A robot's arm stands on a mast of two upright plates on a base plate, and this brace props one upright from outside, near the foot of the lifting actuator. Taking the corner between upright and base as datum, the base reaches 96 mm out and the upright 81 mm up at this spot; the washer of the actuator's pin begins 16 mm in front of the brace's middle plane. When the gripper catches on something in a turn, about 200 N pushes sideways 260 mm above the base. The two uprights' outer faces are 132 mm apart, with one brace on each, so 40 a year are wanted, for a wet stable with ammonia in the air.

The push makes 52 N m at the base, and I let this pair of braces take it alone. Their sloping legs are about 250 mm apart, so each carries some 210 N. The narrowest part of a leg is 12.6 x 6 mm, so the stress is about 3 MPa. Stiffness and weld length matter more than strength.

The brace is 84 mm wide at the base, 76 high and 41 wide at the top, so it ends short of both neighbours' edges and leaves room for a weld. A window inside leaves a 27 mm strip along the upright and 16 along the base.

It is laser-cut from 6 mm 6061-T6 and stays flat, with half its thickness, 3 mm, toward the pin's washer. After tumbling it is welded in and coated with the mast.

CAD program (build123d, mm):

```python
"""Short gusset."""

import math
from build123d import *

SADDLE_T = 4
DECK_Z = 569
PLATE = 6
FOOT_T = 4
FOOT_Z = DECK_Z + SADDLE_T
MAST_Z = FOOT_Z + FOOT_T
GUSSET_Z = (726, 653)


def outline(corners, place=lambda a, b: Vector(a, b, 0)):
    """A face inside straight lines with rounded corners."""
    points, runs = [place(*c[:2]) for c in corners], []
    for k, (p, c) in enumerate(zip(points, corners)):
        back, on = (points[k - 1] - p).normalized(), (points[(k + 1) % len(points)] - p).normalized()
        r, half = c[2] if len(c) > 2 else 0, math.acos(max(-1, back.dot(on))) / 2
        cut = r / math.tan(half)
        runs.append((p + back * cut, p + (back + on).normalized() * (r / math.sin(half) - r), p + on * cut) if r else (p,))
    edges = []
    for run, following in zip(runs, runs[1:] + runs[:1]):
        if len(run) > 1:
            edges.append(Edge.make_three_point_arc(*run))
        if (following[0] - run[-1]).length > 1e-6:
            edges.append(Edge.make_line(run[-1], following[0]))
    return Face(Wire(edges))


top = GUSSET_Z[1]
window_top = 61

height = top - MAST_Z
with BuildPart() as part:
    with BuildSketch():
        add(outline([(0, 0), (84, 0), (41, height, 14), (0, height)]))
        add(outline([(27, 16, 3), (58, 16, 3), (35, window_top, 3), (27, window_top, 3)]), mode=Mode.SUBTRACT)
    extrude(amount=PLATE)

result = part.part
```
